In a rotary table, worm shafts stand end to end and drive one another through floating crosses. A hub on each shaft end passes the torque to its cross. 320 hubs are needed a year.

- **Shaft end:** plain, 14.97 mm across and 10.5 long. The hub must hold at any angle, and be loosened and reset by a long key from above, square to the shaft.
- **Cross:** 42 mm across, 8 thick, with slots 8.01 wide that are open at the rim. Their sides are straight from radius 10.5 outward. Each hub uses two opposite slots.
- **Opposite hub:** its face stands 8 to 13 mm away as the worms are adjusted. The shafts may lie 0.5 mm off line.
- **Torque:** 14.4 N m at the motor's peak, either way, at 1500 rpm.
- **Lost motion:** at most 3 arcseconds per hub at the spindle, behind a 45:1 worm drive.
- **Room:** it passes through a 54 mm tunnel, in oil.

A key would fix the angle, so the hub is a slit clamp: a 15 mm bore, a 1.5 slit and one M6 screw across it, 14 mm from the axis. I estimate that it holds 43 N m in oil, three times the peak; that is to be tested. A flat step gives the screw's head a square seat.

Two dogs drive the cross. They are 7.5 long, so they clear the other hub by 0.5 when the gap closes to 8. At a gap of 13, with the cross lying against the other hub, they still reach 2.5 mm in, 1.5 of it behind their chamfered tips. They start at radius 12. Their flanks then begin 0.8 outside the slots' rounded corners, which is more than the shafts' offset. At peak each presses with 14.4 / (2 × 0.0165) = 436 N.

The slit lies square to the dogs and so doesn't cut their roots.

The hub is turned from 42CrMo4 bar as sold, and the dogs are milled. Their flanks are then ground to 0.01 of play, with the hub clamped at 15 N m on a 14.97 mm arbor: 0.01 / 16.5 rad, over 45, is 2.8 arcseconds. Ground on the free hub, they could bind in the slots. Closing the bore's 0.03 of clearance turns each half of the hub by about 0.015 / 14 rad, which tilts its dog by 0.01 over the 9.3 mm flank, as much as the whole play.

The model, in CadQuery:

```python
"""Coupling hub. A slit clamp with two dogs; slackened, it lets the spindles be phased."""

import cadquery as cq

M6 = (6, 1)
CLEAR = {M6: 6.6}
COUNTERBORE = {M6: 10.5}
EDGE, LEAD_IN = 0.5, 1  # chamfers of the back's rim and of the dogs' tips
STUB_D = 15
COUPLING_D = 42
COUPLING_HUB_W = 10.5
SLIT = 1.5
DOG_W = 8
DOG_L = 7.5
DOG_FROM = 12
COUPLING_SEAT, COUPLING_SCREW_R = 8.5, 14  # a screw at 15 N m holds 43 N m in oil, three times the motor's peak

COUPLING_SCREW_SEAT = cq.Plane.named("YZ", origin=(COUPLING_SEAT, -COUPLING_SCREW_R, COUPLING_HUB_W / 2))


def drill(place, diameter, depth):
    return cq.Workplane(place).circle(diameter / 2).extrude(-depth)


def block(x0, x1, y0, y1, z0, z1):
    """A box between its faces."""
    return cq.Workplane("XY", origin=(x0, y0, z0)).box(x1 - x0, y1 - y0, z1 - z0, centered=False)


dogs = (
    cq.Workplane("XY", origin=(0, 0, COUPLING_HUB_W))
    .circle(COUPLING_D / 2)
    .circle(DOG_FROM)
    .extrude(DOG_L)
    .intersect(block(-COUPLING_D, COUPLING_D, -DOG_W / 2, DOG_W / 2, COUPLING_HUB_W, COUPLING_HUB_W + DOG_L))
    .faces(">Z")
    .edges("|X")
    .chamfer(LEAD_IN)
)

hub = (
    cq.Workplane("XY")
    .circle(COUPLING_D / 2)
    .extrude(COUPLING_HUB_W)
    .faces("<Z")
    .edges()
    .chamfer(EDGE)
    .faces(">Z")
    .workplane()
    .hole(STUB_D)
    .union(dogs)
    .cut(block(-SLIT / 2, SLIT / 2, -COUPLING_D, 0, 0, COUPLING_HUB_W))
    .cut(block(COUPLING_SEAT, COUPLING_D, -COUPLING_D, COUNTERBORE[M6] / 2 - COUPLING_SCREW_R, 0, COUPLING_HUB_W))  # a step for the head
    .cut(drill(COUPLING_SCREW_SEAT, CLEAR[M6], COUPLING_SEAT))
    .cut(drill(COUPLING_SCREW_SEAT, M6[0], COUPLING_D))
)

result = hub
```
